- Lower pivot of a small adjustable stand that holds a display robot, 55 g with its clip and liquid. It lets the link above it tilt and turn until a wing nut clamps it.
- Datum: the top face of the stand's iron base, which is 8 mm thick. The post stands in a reamed 4 mm through hole with a 0.3 mm chamfer, and is fixed there for good.
- Two upright link plates grip the post from either side. Their inner faces are 5.36 mm apart, and each has a 4.5 mm hole that seats on the post. The plates' ends are rounded to 4.5 mm radius about that hole and must swing clear of the base.
- Load: 0.55 N, up to 30 mm off to the side, so 17 N mm.
- Dry indoor use, often handled and in view.
- 10 a year.

Two 4.5 mm holes set 5.36 mm apart touch a sphere of √(4.5² + 5.36²) = 7 mm, so the post ends in a 7 mm ball. Its centre sits 6.5 mm above the base, which leaves 2 mm under the plates' rounded ends.

Below the ball, a 3 mm neck passes between the plates with over 1 mm to spare on each side. It sees 17 / 2.65 = 6 MPa, so strength doesn't decide its size. A 6 mm collar, 1 mm high, rests on the base and sets the ball's height while the adhesive cures. The seat is 3.95 mm across and 5 mm long: 0.05 mm of play for retaining compound, and a 0.3 mm chamfer to lead it in.

Every section is round, so I turn it from free-cutting steel, with the ball's front finished in a collet. Nickel plating keeps fingers from rusting it.

The part in build123d (millimetres):

```python
"""Ball post."""

import math
from build123d import *

LEAD_IN = 0.3
SEAT_D, SEAT_L, SEAT_PLAY = 4, 5, 0.05  # bonded with retaining compound
BALL_D = 7
BALL_NECK = 3
COLLAR_D = 6
COLLAR_H = 1
POST_H = 6.5
SEAT_R = (SEAT_D - SEAT_PLAY) / 2
SEAT = [(0, -SEAT_L), (SEAT_R - LEAD_IN, -SEAT_L), (SEAT_R, LEAD_IN - SEAT_L), (SEAT_R, 0)]
shank = [*SEAT, (COLLAR_D / 2, 0), (COLLAR_D / 2, COLLAR_H), (BALL_NECK / 2, COLLAR_H)]
centre = POST_H

throat = centre - math.sqrt(BALL_D**2 - BALL_NECK**2) / 2
with BuildPart() as stud:
    with BuildSketch(Plane.XZ):
        with BuildLine():
            Polyline(*shank, (BALL_NECK / 2, throat))
            ThreePointArc((BALL_NECK / 2, throat), (BALL_D / 2, centre), (0, centre + BALL_D / 2))
            Line((0, centre + BALL_D / 2), shank[0])
        make_face()
    revolve(axis=Axis.Z)

result = stud.part
```
